- Joins a robot thumb's gear housing, its gearmotor and the hand's frame.
- Datum: thumb's base axis, x across, y toward the frame, z up. Housing on one face, at y = 22, motor and frame on the other.
- Housing: M3 threads at (±21.6, −11) and (±21, −23), screwed from the motor's side; 3 mm dowels at (±9, −37).
- Gearmotor: axis at (0, −25), 22 mm across, 12 mm boss standing 2 mm high, four M2 threads 4.5 mm deep on an 18 mm circle at 45°. An 11.5 mm coupling reaches in from the housing.
- A 15 × 21 mm shim in the housing bears on this part round the motor's axis, with 590 N.
- Frame: ends of two 6 mm plates at x = ±14.5, from z = −33 to −7.5, with M3 threads at z = −13 and −29 and a 3 mm dowel at z = −21.
- The palm's surface is at z = −1.5; finish level with it.
- Load: 72 N pushing the thumb off the frame, 128 mm above the axis.
- 30 a year.

One flat plate can serve all three neighbours if every screw head stays out of another's way. The motor and frame screws go in from the housing's side and sit in counterbores, so the housing and the shim lie flat over them. The housing's own screws come from the motor's side.

The thickness is 5 mm. An M2 × 6 screw then has 2.7 mm of plate under its head and 3.3 mm of thread in the gearhead. The M3 frame heads keep 1.7 mm beneath them.

The push on the thumb tips the plate about the frame's lower end: 72 × 161 = 11.6 N m, or about 280 N on each upper frame screw. An M3 carries that.

The 12.1 mm pilot bore centres the gearhead and lets the coupling through. Slip-fit dowel holes set the position of housing and frame. The outline follows the housing, 50 mm wide with a round bottom. Everything is milled from the two faces of 6061-T6 plate.

The model, in build123d:

```python
"""Thumb mount."""

import math
from build123d import *

CLEAR = {1.6: 2, 2: 2.4, 2.5: 2.9, 3: 3.4, 4: 4.5, 6: 6.6}
HEAD_BORE = {1.6: (3.4, 2.4), 2: (4.2, 2.3), 2.5: (5, 2.6), 3: (6, 3.3)}  # counterbores for cap screws: diameter, depth
LEAD_IN = 0.3
DOWEL_SLIP = 3.05
HOUSING_W = 50
HOUSING_ARC_Z = -17.5
HOUSING_FRONT = 22
HOUSING_SCREWS = [(-21.6, -11), (21.6, -11), (-21, -23), (21, -23)]
HOUSING_DOWELS = [(-9, -37), (9, -37)]
MOUNT_T = 5
MOUNT_FACE = HOUSING_FRONT + MOUNT_T
PALM_TOP = -1.5  # from the base axis
THUMB_SCREWS_Z, THUMB_DOWEL_Z = (-13, -29), -21
MODULE = 1
TEETH = 32
WORM_PITCH_D = 18
WORM_Z = -(MODULE * TEETH + WORM_PITCH_D) / 2
BOSS_SEAT = 12.1
MOTOR_PCD = 18
SIDE_IN, SIDE_T = 11.5, 6
SIDE_X = SIDE_IN + SIDE_T / 2


def polar(r, degrees):
    return (r * math.cos(math.radians(degrees)), r * math.sin(math.radians(degrees)))


def along(y, point=(0, 0), side=1):
    """A place at y and (x, z) whose z axis points along y."""
    return Plane((point[0], y, point[1]), x_dir=(0, 0, 1), z_dir=(0, side, 0)).location


def turned(profile):
    """The solid that a list of (radius, z) gives about z."""
    with BuildPart() as piece:
        with BuildSketch(Plane.XZ) as half:
            with BuildLine():
                Polyline(profile, close=True)
            make_face()
        revolve(half.sketch, Axis.Z)
    return piece.part


def bore(d, depth):
    """A flat-bottomed hole that goes down from z = 0."""
    return turned([(0, 0), (d / 2, 0), (d / 2, -depth), (0, -depth)])


def seat(d, depth, lead_in=LEAD_IN):
    """The same with a lead-in, for a pin, bush or bearing."""
    return turned([(0, 0), (d / 2 + lead_in, 0), (d / 2, -lead_in), (d / 2, -depth), (0, -depth)])


def counterbored(d, through):
    wide, deep = HEAD_BORE[d]
    return turned([(0, 0), (wide / 2, 0), (wide / 2, -deep), (CLEAR[d] / 2, -deep), (CLEAR[d] / 2, -through), (0, -through)])


def slab_y(shape, y0, y1):
    """An (x, z) outline drawn out from y0 to y1."""
    return Solid.extrude((Plane.XZ.offset(-y0) * shape).face(), (0, y1 - y0, 0))


def pattern(feature, *places):
    return [place * feature for place in places]


def u_outline(top):
    """The housing's outline, up to the given top."""
    half = HOUSING_W / 2
    with BuildSketch() as shape:
        with BuildLine():
            Polyline((-half, HOUSING_ARC_Z), (-half, top), (half, top), (half, HOUSING_ARC_Z))
            ThreePointArc((half, HOUSING_ARC_Z), (0, HOUSING_ARC_Z - half), (-half, HOUSING_ARC_Z))
        make_face()
    return shape.sketch


WORM_AXIS = (0, WORM_Z)
MOTOR_SCREWS = [(x, WORM_Z + z) for x, z in (polar(MOTOR_PCD / 2, 45 + 90 * k) for k in range(4))]
THUMB_SCREWS = [(side * SIDE_X, z) for side in (-1, 1) for z in THUMB_SCREWS_Z]
THUMB_DOWELS = [(side * SIDE_X, THUMB_DOWEL_Z) for side in (-1, 1)]


def mount_plate(top):
    """The plate that carries a gearmotor on one face and a gear housing on the other."""
    with BuildPart() as plate:
        add(slab_y(u_outline(top), HOUSING_FRONT, MOUNT_FACE))
        add(along(MOUNT_FACE, WORM_AXIS) * seat(BOSS_SEAT, MOUNT_T), mode=Mode.SUBTRACT)
        add(pattern(bore(CLEAR[3], MOUNT_T), *[along(MOUNT_FACE, p) for p in HOUSING_SCREWS]), mode=Mode.SUBTRACT)
        add(pattern(seat(DOWEL_SLIP, MOUNT_T), *[along(HOUSING_FRONT, p, -1) for p in HOUSING_DOWELS]), mode=Mode.SUBTRACT)
        add(pattern(counterbored(2, MOUNT_T), *[along(HOUSING_FRONT, p, -1) for p in MOTOR_SCREWS]), mode=Mode.SUBTRACT)
    return plate.part


with BuildPart() as mount:
    add(mount_plate(PALM_TOP))
    add(pattern(counterbored(3, MOUNT_T), *[along(HOUSING_FRONT, p, -1) for p in THUMB_SCREWS]), mode=Mode.SUBTRACT)
    add(pattern(seat(DOWEL_SLIP, MOUNT_T), *[along(MOUNT_FACE, p) for p in THUMB_DOWELS]), mode=Mode.SUBTRACT)

result = mount.part
```
